Helium must not pass between a 9.525 ±0.127 mm annealed steel tube and the body of a vacuum union, and this ring makes that seal when a nut drives it home with about 10 kN. The body's seat is a cone at 15 degrees to the axis, 11.6 mm across at the body's end face and narrowing to 9.7 mm inside. A second, hard ring pushes from behind: its nose is 10.3 mm across with a 30 degree flank, starts 3.4 mm outside the end face, and must be bent inward onto the tube as it advances. All this happens inside a nut bore of 13.0 mm, which must stay free to turn; the nut travels 1.6 mm, the joint is remade several times, and 3,000 rings are needed a year.

Sealing on cone and tube at once calls for a ring with a thin nose that closes first and a thicker wall behind. The wall is about 0.5 mm at the nose and 1.15 mm just ahead of the rear mouth, in 316 turned from cold-drawn bar.

- The 10.7 mm nose, rounded at 0.15 mm, starts 1.7 mm inside the cone. That leaves 1.8 mm of seat ahead of it.
- The flank is at 10 degrees, less than the seat's 15, so the nose touches first and the flank beds as the nose closes.
- The 12.0 mm rear has 0.5 mm a side in the nut. I expect it to swell to about 12.6 mm, to be checked on heavy tube.
- The rear mouth opens to 10.9 mm at 35 degrees, wider than the hard ring's 30, so it presses on that ring's tip and turns it inward.

Nose, cone and bore are cut in one chucking. It is not tumbled, which would nick the cone.

CAD program (FreeCAD, mm):

```python
"""Front ferrule: the origin is its nose, and +z points to its rear mouth, out of the body."""

from math import radians, tan

import FreeCAD as App
import Part
from FreeCAD import Vector

TUBE_BORE = 9.7  # takes 3/8 in tube to ASTM A269, 9.525 +-0.127
BREAK = 0.1
FRONT_L, FRONT_D = 5.5, 12  # its rear swells to 12.6 in the swage and stays free in the nut
FRONT_NOSE_D, NOSE_R, FRONT_ANGLE = 10.7, 0.15, 10  # the flank beds on the seat as the nose closes
CAM_D, CAM_ANGLE = 10.9, 35  # the front ferrule's rear mouth


def taper(large, small, angle):
    """Length of a cone between two diameters, at an angle to its axis."""
    return (large - small) / 2 / tan(radians(angle))


FRONT_CONE_L = taper(FRONT_D, FRONT_NOSE_D, FRONT_ANGLE)
CAM_L = taper(CAM_D, TUBE_BORE, CAM_ANGLE)


def rim(part, d, z):
    """The circular edge of diameter d at height z."""
    return [e for e in part.Edges if isinstance(e.Curve, Part.Circle)
            and abs(2 * e.Curve.Radius - d) < 0.01 and abs(e.Curve.Center.z - z) < 0.01]


ferrule = Part.makeCone(FRONT_NOSE_D / 2, FRONT_D / 2, FRONT_CONE_L)
ferrule = ferrule.fuse(
    Part.makeCylinder(FRONT_D / 2, FRONT_L - FRONT_CONE_L, Vector(0, 0, FRONT_CONE_L)))
ferrule = ferrule.cut(Part.makeCylinder(TUBE_BORE / 2, FRONT_L))
ferrule = ferrule.cut(
    Part.makeCone(TUBE_BORE / 2, CAM_D / 2, CAM_L, Vector(0, 0, FRONT_L - CAM_L)))
ferrule = ferrule.removeSplitter()
ferrule = ferrule.makeFillet(NOSE_R, rim(ferrule, FRONT_NOSE_D, 0))
ferrule = ferrule.makeChamfer(BREAK, rim(ferrule, FRONT_D, FRONT_L))

result = ferrule
Part.show(result)
```
